Small pivots in our robot hand need a bearing, the same one everywhere: two in each finger's middle joint and two at the thumb's root. That makes 20,000 a year.

A stainless axle of 2.985 mm swings through up to 96°, slowly, with grease. The bearing sits in an aluminium ear with a reamed 4.00 mm hole. The ears are 1.7 mm thick in the fingers and 2.2 mm in the thumb. The part that turns beside the ear runs 0.55 mm from its face, and must never rub on the ear itself when the finger is pushed sideways. The radial load is up to 100 N on each bearing. It has to stay in place without glue, and must fit straight from the bag.

Slow swinging under load suits a plain greased bush, and phosphor bronze runs well on stainless steel. It is turned from bar with its bore reamed in the same piece.

The outside is 4.03 mm, so it presses into the 4.00 mm hole with 0.03 mm of grip. Pressing closes the bore by about 0.02 mm. The bore is therefore made 3.03 mm, which leaves about 0.025 mm on the axle without reaming after assembly. A 0.15 mm chamfer starts it in the hole.

A flange of 5.2 × 0.4 mm takes the side thrust and sets the depth. Of the 0.55 mm gap it leaves 0.15 mm as end play. The bush is 2 mm long over its flange, so 1.6 mm sits in the ear and doesn't stand out of the thinner one. At 100 N the pressure is 100 / (3 × 2) = 17 MPa.

CAD program (FreeCAD, mm):

```python
"""Middle bush."""

import FreeCAD as App
import Part
from FreeCAD import Vector

MIDDLE_PIN = 3
BUSH_BORE = 0.03
BUSH_WALL = 0.5
BUSH_L = 2
BUSH_PRESS = 0.03
BUSH_RIM = 0.6
BUSH_FLANGE = 0.4


def sleeve(outside, bore, length, flange, lip):
    """A flanged bush; the origin is the flange's running face."""
    bush = Part.makeCylinder(outside / 2, length)
    top = [e for e in bush.Edges if abs(e.CenterOfMass.z - length) < 1e-6]
    bush = bush.makeChamfer(BUSH_LEAD, top)
    bush = bush.fuse(Part.makeCylinder(flange / 2, lip))
    bush = bush.cut(Part.makeCylinder(bore / 2, length + 2, Vector(0, 0, -1)))
    return bush.removeSplitter()


MIDDLE_BUSH = (MIDDLE_PIN + 2 * BUSH_WALL + BUSH_PRESS, MIDDLE_PIN + BUSH_BORE, BUSH_L, MIDDLE_PIN + 2 * (BUSH_WALL + BUSH_RIM), BUSH_FLANGE)
BUSH_LEAD = 0.15

result = sleeve(*MIDDLE_BUSH)
Part.show(result)
```
